One of these stands at each end of a steering servo that lies on its side on a flat plate, 4,000 a year in all. The servo's ear bears against its front, with two M3 holes 7 and 17 mm above the plate, and the servo's case passes 4.75 mm to one side of those holes. The plate has M3 holes 9 and 17 mm behind the ear's face, in line with the ear's holes. At the servo's working torque each ear pushes fore or aft with up to 22 N, 12 mm above the plate, and tips the bracket with a further 240 N mm; a stall briefly triples both. The car runs indoors.

The servo's case leaves 4.75 mm beside the holes, so the bracket is 9 mm wide, 4.5 mm each side of them. That is too narrow for a plastic angle under this load, so I use 2 mm S420MC steel, laser-cut and bent once, with foot and upright both 22 mm.

At working torque the upright carries 22 x 5 + 240 = 350 N mm at the lower hole, where 5.6 mm of width is left: 350 / 3.73 = 94 MPa. The foot carries more: when the ear pushes aft, the heel lifts and the foot's front hole, with the same 5.6 mm left, takes 22 x 11 + 240 = 482 N mm, or 129 MPa. A stall triples these to about 280 and 390 MPa. Both are above mild steel's yield point of 235, and at 1.5 x 235 = 350 MPa its section yields right through, so a mild steel bracket would bend at the foot in a stall. S420MC has a yield point of 420 MPa, 8% above the foot's stress, and takes the bend's 2 mm inside radius without cracking. That margin is thin, and the stall is still to be tested.

The lower hole's edge is just 1.3 mm above the bend, and a hole cut before bending would be drawn out of round. The holes are therefore drilled in a jig after bending. They are 3.4 mm, which lets the servo settle. The free corners are rounded to 2 mm, and the part is powder coated.

The part in CadQuery (millimetres):

```python
"""Servo bracket. It stands on z = 0; the servo's ear bears on y = 0."""

import cadquery as cq

SIDES = (-1, 1)
M3_CLEAR = 3.4
TYRE_D = 65
AXLE_Z = TYRE_D / 2
POST_L = 24
LOWER_TOP = AXLE_Z - POST_L / 2

SHEET_T, BEND_R = 2, 2  # S420MC; mild steel would bend at the foot in a stall
SERVO_BRACKET_W, SERVO_BRACKET_H, SERVO_BRACKET_FOOT, SERVO_BRACKET_R = 9, 22, 22, 2
SERVO_FOOT_HOLES = (9, 17)
EAR_PITCH = (49.5, 10)


def angle_section(foot, upright):
    """A bent angle with its outer corner at the origin, its foot along x and its upright along y."""
    return (
        cq.Sketch()
        .polygon([(0, 0), (foot, 0), (foot, SHEET_T), (SHEET_T, SHEET_T), (SHEET_T, upright), (0, upright), (0, 0)])
        .vertices(cq.selectors.NearestToPointSelector((SHEET_T, SHEET_T, 0)))
        .fillet(BEND_R)
        .reset()
        .vertices(cq.selectors.NearestToPointSelector((0, 0, 0)))
        .fillet(BEND_R + SHEET_T)
        .reset()
    )


SERVO_BRACKET_HOLES = [AXLE_Z - LOWER_TOP + side * EAR_PITCH[1] / 2 for side in SIDES]

foot_holes = (
    cq.Workplane("XY")
    .pushPoints([(0, back) for back in SERVO_FOOT_HOLES])
    .circle(M3_CLEAR / 2)
    .extrude(SHEET_T + 1)
)
ear_holes = (
    cq.Workplane("XZ")
    .pushPoints([(0, z) for z in SERVO_BRACKET_HOLES])
    .circle(M3_CLEAR / 2)
    .extrude(-(SHEET_T + 1))
)

bracket = (
    cq.Workplane("YZ")
    .placeSketch(angle_section(SERVO_BRACKET_FOOT, SERVO_BRACKET_H))
    .extrude(SERVO_BRACKET_W / 2, both=True)
    .edges("(|Z and >Y) or (|Y and >Z)")
    .fillet(SERVO_BRACKET_R)
    .cut(foot_holes)
    .cut(ear_holes)
)

result = bracket
```
